- Under a laser cutting table, this part leads hot slag and small offcuts down into a loose pan. Two face each other in each bay.
- Datum: the side face of a cross member; heights are from the floor. The face runs from 498 to 600 mm and has three M5 threads at height 560, 600 mm apart.
- The pan is 90 mm high. Its near wall stands 289 mm from the datum face, and it is pulled out sideways.
- Side walls close the hopper, 1498 mm apart.
- Up to 20 kg of pieces may jam halfway down.
- 360 a year.

Slag must slide by itself and land inside the pan. One bent sheet does both, hung from the cross member by its three screws.

A 75 mm flange lies on the member. From there the sheet falls 280 mm over 329 mm, a slope of 40 degrees, well above what steel scrap needs to slide. A last upright lip ends 40 mm inside the pan's wall and 20 mm above its rim, so the pan pulls out as long as the sheet does not sag that far.

The sheet is 3.04 mm S235, 1496 mm long, which leaves 1 mm at each wall for fitting. It weighs 22 kg. With 20 kg jammed on the slope, the upper bend carries about 71 N m, and only three screws hold it. They pull about 470 N each, 50 mm above the bend, and each pull spreads over some 110 mm of it: 470 x 50 / (110 x 3.04² / 6) = 140 MPa, against a yield of 235 MPa.

The lip sinks about 3.5 mm as the slope bends. The flange also gives, at the screws and between them, and turns the bend by about 0.015 rad, which lowers the lip by another 329 x 0.015 = 5 mm. That makes 8.5 mm, so some 11 mm stays free above the pan's rim.

A sheet of 1.52 mm DC01 weighs only 11 kg, and its bend carries 52 N m. That is 52,000 / (1496 x 1.52² / 6) = 90 MPa if it is held along its whole length. But near the screws, which then pull about 350 N each, it is 350 x 50 / (110 x 1.52² / 6) = 410 MPa, and DC01 yields at 140 to 280 MPa. Its lip sinks about 19 mm as the slope bends, and further as the flange gives, so it can reach the pan's rim and catch the pan.

The model, in OpenSCAD:

```openscad
// Hopper plate.
//
// y runs from the middle of the cross member, so the datum face lies on y = 50.8;
// z is the height from the floor, and x = 0 is at the middle screw.

$fn = 96;
eps = 0.01;

STOUT = 3.04;  // 11 gauge
BEND = 4;      // inside radius
TIE = 101.6;
BAY = 1140;
HOPPER_HALF = 749;
HOPPER_MOUTH = 190;
HOPPER_Z = 110;

SCREW_CLEARANCE = 5.5;  // M5
SCREW_LENGTH = 12;
SCREW_PITCH = 600;
SCREW_Z = 560;

function unit(v) = v / norm(v);
function left(v) = unit([-v.y, v.x]);
function reversed(points) = [for (k = [len(points) - 1 : -1 : 0]) points[k]];

// The path that runs a distance to the left of another.
function inside(path, by) =
    let (last = len(path) - 1)
    [for (k = [0 : last])
        let (
            m = left(path[max(k, 1)] - path[max(k, 1) - 1]),
            n = left(path[min(k + 1, last)] - path[min(k + 1, last) - 1])
        )
        path[k] + (m + n) * by / (1 + m * n)];

// The arc that rounds corner b between a and c.
function arc(a, b, c, r, steps = 24) =
    let (
        u = unit(a - b),
        v = unit(c - b),
        angle = acos(u * v),
        centre = b + unit(u + v) * r / sin(angle / 2),
        first = b + u * r / tan(angle / 2) - centre,
        start = atan2(first.y, first.x),
        turn = sign(cross(b - a, c - b)) * (180 - angle)
    )
    [for (k = [0 : steps])
        centre + r * [cos(start + turn * k / steps), sin(start + turn * k / steps)]];

// One face of the sheet, with the metal to its left: left turns are outside bends.
function bent(path, t, radius) = [
    path[0],
    for (k = [1 : len(path) - 2])
        let (a = path[k - 1], b = path[k], c = path[k + 1])
        each arc(a, b, c, cross(b - a, c - b) > 0 ? radius + t : radius),
    path[len(path) - 1]
];

// Bent sheet along x: the metal lies to the left of the (y, z) path, with the brake's radius in each corner.
module fold(path, width, t, radius) {
    rotate([90, 0, 90])
        linear_extrude(width, center = true)
            polygon(concat(
                bent(path, t, radius),
                bent(reversed(inside(path, t)), t, radius)
            ));
}

module hopper_screw_holes() {
    for (x = [-SCREW_PITCH, 0, SCREW_PITCH])
        translate([x, TIE / 2 + STOUT + eps, SCREW_Z])
            rotate([90, 0, 0])
                cylinder(d = SCREW_CLEARANCE, h = SCREW_LENGTH + eps);
}

mouth = BAY / 2 - HOPPER_MOUTH;

difference() {
    fold(
        [[TIE / 2, 585], [TIE / 2, 510], [mouth, 230], [mouth, HOPPER_Z]],
        2 * (HOPPER_HALF - 1),  // 1 clear of each side wall
        STOUT,
        BEND
    );
    hopper_screw_holes();
}
```
